Between a robot's torso and its turning head there is an open gap with bearings in it. Please close it with a fixed piece. Heights are from the top of the bearing housing, radii from the neck's axis.

- Housing: 68 mm across, with M4 threads on a 58 mm circle at 60, 180 and 300 degrees from straight back.
- The upper bearing's outer ring, 47 mm across, ends 0.2 mm below that face and must not climb out. Its inner ring, 39 mm across, turns, and so does a 40 mm tube above it.
- The head begins at 93 mm with a flat turning underside 88 mm across, inside a skin 95 mm across. A felt ring, 83 outside, 72 inside and 4 thick, must wipe that underside.
- The torso's neckline leaves a radius of 61 mm at the front and 62 mm at the back at 8 mm height, and 72 mm at the sides at 40 mm.

The collar shows. It carries a hand's touch and, through that outer ring, any upward pull on the head: 300 N if someone lifts the 30 kg robot by it. Quantity: 20 a year.

An oval foot that becomes a round neck, with an inner shelf, would need a split mould or much milling. At 20 a year I print it in PA12 and paint it.

The foot is an ellipse of 120 × 164 mm, which fills the neckline without touching it. It tapers to 92 mm across at 67 mm height, where a step of 1 mm all round leads to a 90 mm cylinder. That ends at 92 mm, so 1 mm stays free under the head, whose 95 mm skin overhangs it.

The 3 mm floor has a 43 mm hole. That overlaps the bearing's outer ring by 2 mm all round and so keeps it down, but clears the inner ring and the tube. A pull of 300 N on the head puts 100 N on each of the three screws, 6.5 mm outside the middle of that overlap. Even if only a strip 15 mm wide bends at each screw, that makes 100 × 6.5 / (15 × 3² / 6) = 29 MPa, and printed PA12 bears about 45.

Near the top a 3 mm shelf carries the felt. Its face lies at 89.5 mm, so the 4 mm felt is squeezed by 0.5 mm against the head. The shelf's bore is 72 mm, wide enough for a key to reach the three M4 screws on their 58 mm circle from above.

The model, in build123d:

```python
"""Collar. Heights here count from the ground: the top of the bearing housing lies at z = 945. The neck's axis is z, and +x points straight back."""

import math
from build123d import *

WALL = 3  # floor, shelf and round neck
SEAM_Z = 1038
COLLAR_R, COLLAR_Z0, COLLAR_Z1 = 45, 945, 1012
COLLAR_ROWS = [(COLLAR_Z0, 1, 60, 82), (962, 1, 57, 75), (979, 1, 54, 68), (996, 0, 50, 58), (COLLAR_Z1, 0, 46, 46)]
HOUSING_PCD = 58
HOUSING_LIP_D = 43
COLLAR_ANGLES = (60, 180, 300)
FELT_BORE_R = 36
FELT_T = 4
FELT_SQUEEZE = 0.5
FELT_Z = SEAM_Z - FELT_T + FELT_SQUEEZE
CLEAR = {3: 3.4, 4: 4.5, 5: 5.5}
ON = (Align.CENTER, Align.CENTER, Align.MIN)


def around(r, angles, x=0):
    return [(x + r * math.cos(math.radians(a)), r * math.sin(math.radians(a))) for a in angles]


def turned(*outline):
    """A round body from its half outline (radius, z)."""
    with BuildPart(mode=Mode.PRIVATE) as body:
        with BuildSketch(Plane.XZ):
            with BuildLine():
                Polyline(*outline, close=True)
            make_face()
        revolve(axis=Axis.Z)
    return body.part


def collar_flare(under):
    with BuildPart(mode=Mode.PRIVATE) as flare:
        for z, middle, length, width in COLLAR_ROWS:
            with BuildSketch(Plane((middle, 0, z))):
                Ellipse(length - under, width - under)
        loft()
    return flare.part


with BuildPart() as collar:
    add(collar_flare(0))
    with Locations((0, 0, COLLAR_Z1)):
        Cylinder(COLLAR_R, SEAM_Z - 1 - COLLAR_Z1, align=ON)
    add(split(collar_flare(WALL + 0.5), Plane.XY.offset(COLLAR_Z0 + WALL), mode=Mode.PRIVATE), mode=Mode.SUBTRACT)
    add(turned((0, COLLAR_Z1 - 2), (COLLAR_R - WALL, COLLAR_Z1 - 2), (COLLAR_R - WALL, FELT_Z - WALL), (FELT_BORE_R, FELT_Z - WALL), (FELT_BORE_R, FELT_Z),
               (COLLAR_R - WALL, FELT_Z), (COLLAR_R - WALL, SEAM_Z), (0, SEAM_Z)), mode=Mode.SUBTRACT)
    with BuildSketch(Plane.XY.offset(COLLAR_Z0)):  # its floor caps the neck bearings
        Circle(HOUSING_LIP_D / 2)
        with Locations(*around(HOUSING_PCD / 2, COLLAR_ANGLES)):
            Circle(CLEAR[4] / 2)
    extrude(amount=WALL, mode=Mode.SUBTRACT)

result = collar.part
```
